This block closes one end of a narrow gimbal bridge in a flying camera, and carries the bridge's pivot shaft. Datum: the pivot axis on the block's outer face.

- Shaft: 8 mm steel, 11 mm deep in the block and fast to it. It turns a damper that can resist with 12 N m.
- Side rails: 67 mm apart inside and 20 mm high. Each brings two M4 screws, 10 mm behind the datum face and 5 mm above and below the axis, reaching 9 mm in.
- Stops: two fixed pins with 8 mm sleeves stand on a 21 mm radius, one toward each rail, and reach 6.5 mm past the datum face. The bridge swings 30° either way and then meets them, with up to 27.5 N m on this block.

It works in damp air. 20 a year.

Two arc slots let the sleeves travel and stop them at 30°. They are 8.3 mm wide and 7 mm deep, which leaves 0.5 mm beyond the pins. Each slot end takes 27.5 / (2 x 0.021) = 655 N.

The block is 14 mm thick because the rail screws sit 10 mm back: their threads start 1 mm below the slot floors and end 2 mm from the rear face. It is 36 mm high in the middle, leaving about 3.5 mm outside the slots, and tapers to the rails' 20 mm.

The shaft sits in a reamed 8 mm bore. A 3 mm cross hole, 4 mm behind the face, takes a spring pin. At 12 N m the pin sees 12 / 0.008 = 1,500 N in each shear plane; a heavy-duty one stands 3.16 kN.

Milled from 7075: the outline, slots and bore come from one side, so they stay true to each other, and no tooling is needed. Bare 7075 pits in damp air, so the block is black anodised.

The part in build123d (millimetres):

```python
"""Trunnion end."""

from collections import namedtuple
from build123d import *

GIMBAL_SWING = 30
PITCH = {2.5: 0.45, 3: 0.5, 4: 0.7, 5: 0.8, 6: 1, 9: 0.5}
Pivot = namedtuple("Pivot", "od wide flange flange_t inner_ring_od outer_ring_bore collar_t")  # a flanged bearing, and the trunnion's collar behind it
INNER_PIVOT = Pivot(22, 7, 25, 1.5, 12.1, 19.2, 1.5)  # F608, the bearing in each side rail; its flange and a shim lie between the rail and the hub inside the bridge
PIVOT_BORE = 8
SHIM_T = 1
INNER_GAP = INNER_PIVOT.flange_t + SHIM_T
STOP_DEEP = 7
OUTER_STOP_R = 21
STOP_SLEEVE = 8
CROSS_PIN = 3
CROSS_PIN_AT = 4
RAIL_HIGH = 20
END_T, END_HIGH, END_SCREW_X, END_SCREW_Z = 14, 36, 10, 5
HUB_FLAT = 31
Hole_ = namedtuple("Hole_", "at along d depth kind", defaults=["drill"])  # kind: drill, blind, ream, tap or blind tap


def rod(d, a, b):
    a, b = Vector(a), Vector(b)
    return Solid.make_cylinder(d / 2, (b - a).length, Plane(a, z_dir=b - a))


def drill(holes):
    """Cuts these holes into the part that is being built; under a blind thread the core hole runs on for two pitches."""
    for h in holes:
        at, along = Vector(h.at), Vector(h.along).normalized()
        add(rod(h.d, at, at + along * h.depth), mode=Mode.SUBTRACT)
        if h.kind == "blind tap":
            add(rod(h.d - PITCH[h.d], at, at + along * (h.depth + 2 * PITCH[h.d])), mode=Mode.SUBTRACT)


def stop_slot(r, middle, half, wide):
    """The arc about the origin in which a stop pin swings."""
    with BuildSketch() as slot:
        SlotArc(Edge.make_circle(r, start_angle=middle - half, end_angle=middle + half), wide)
    return slot.sketch


def gimbal_slots(r):
    return [stop_slot(r, middle, GIMBAL_SWING - 0.4, STOP_SLEEVE + 0.3) for middle in (0, 180)]


RAIL_Y = HUB_FLAT + INNER_GAP
END_THREADS = [Hole_((s * RAIL_Y, y, -END_SCREW_X), (-s, 0, 0), 4, 10.5, "blind tap") for s in (-1, 1) for y in (-END_SCREW_Z, END_SCREW_Z)]
TRUNNION_END_HOLES = [Hole_((0, 0, 0), (0, 0, -1), PIVOT_BORE, END_T, "ream"), *END_THREADS,
                      *(Hole_((0, s * END_HIGH / 2, -CROSS_PIN_AT), (0, -s, 0), CROSS_PIN, END_HIGH / 2) for s in (-1, 1))]
holes = TRUNNION_END_HOLES

slots = gimbal_slots(OUTER_STOP_R)
with BuildPart() as end:
    with BuildSketch():
        Polygon(*[(sx * x, sy * high / 2) for sy in (-1, 1) for sx, x, high in ((sy, RAIL_Y, RAIL_HIGH), (sy, RAIL_Y - 8, END_HIGH), (-sy, RAIL_Y - 8, END_HIGH), (-sy, RAIL_Y, RAIL_HIGH))], align=None)
    extrude(amount=-END_T)
    for slot in slots:
        extrude(slot, STOP_DEEP, dir=(0, 0, -1), mode=Mode.SUBTRACT)
    drill(holes)

result = end.part
```
